- Holds the upper end of an upright cable duct to a machine frame; the duct's foot is held elsewhere.
- Datum: the duct's flat side that looks to the frame, and the frame's rear end.
- Frame rail: 40 mm wide, running front to rear, its near side 25 mm from the duct. Its top is 738 mm above the floor and free.
- Duct: steel, 60 mm deep from its flat side to its far side, 90 mm wide from front to rear, 2 mm wall, rising to 759 mm. It stands beside the last 40 mm of the rail, and its front corner is rounded by 2 mm.
- Load: someone pulls with 200 N on the lines in the duct, in any direction. Assume that the tab takes all of it.
- Dry room, 10 to 45 °C.
- One per machine, 40 a year.

There is a 25 mm gap to bridge, and the rail's top is free, so a flat plate lying on the rail and butting on the duct is enough. It is laser cut from 6 mm S235, welded to both and coated with the frame.

Its length is 60 mm: 25 across the gap and 35 on the rail. The last 5 mm of the rail's width stay free for a weld along the end. It is 36 mm wide, within the 40 mm that duct and rail share, and so its edge meets the duct's flat wall behind the rounded corner.

A downward pull is the worst for a flat plate. The lines may lie as far out as the duct's far side, 25 + 60 = 85 mm from the rail, where 200 N gives 17 N m. Over 36 x 6²/6 = 216 mm³ this is 79 MPa. The duct reaches 90 - 40 = 50 mm behind the rail, so the lines may also lie 50 + 19 = 69 mm behind the tab's middle, and 200 N there twists the tab with 13.8 N m. Over 0.3 x 36 x 6² = 389 mm³ this is 35 MPa of shear. Together they make √(79² + 3 x 35²) = 100 MPa, less than half of the 235 MPa at which S235 yields.

CAD program (FreeCAD, mm):

```python
"""Duct tab.

x runs from the duct's flat side towards the frame, and z up from the rail's top.
y = 0 is the tab's middle, 19 mm in front of the frame's rear end.
"""

import FreeCAD as App
import Part
from FreeCAD import Vector

tab = Part.makeBox(60, 36, 6, Vector(0, -18, 0))

# upright corner edges
corners = [e for e in tab.Edges if abs(e.CenterOfMass.z - 3) < 0.01]
tab = tab.makeFillet(2, corners)

result = tab
Part.show(result)
```
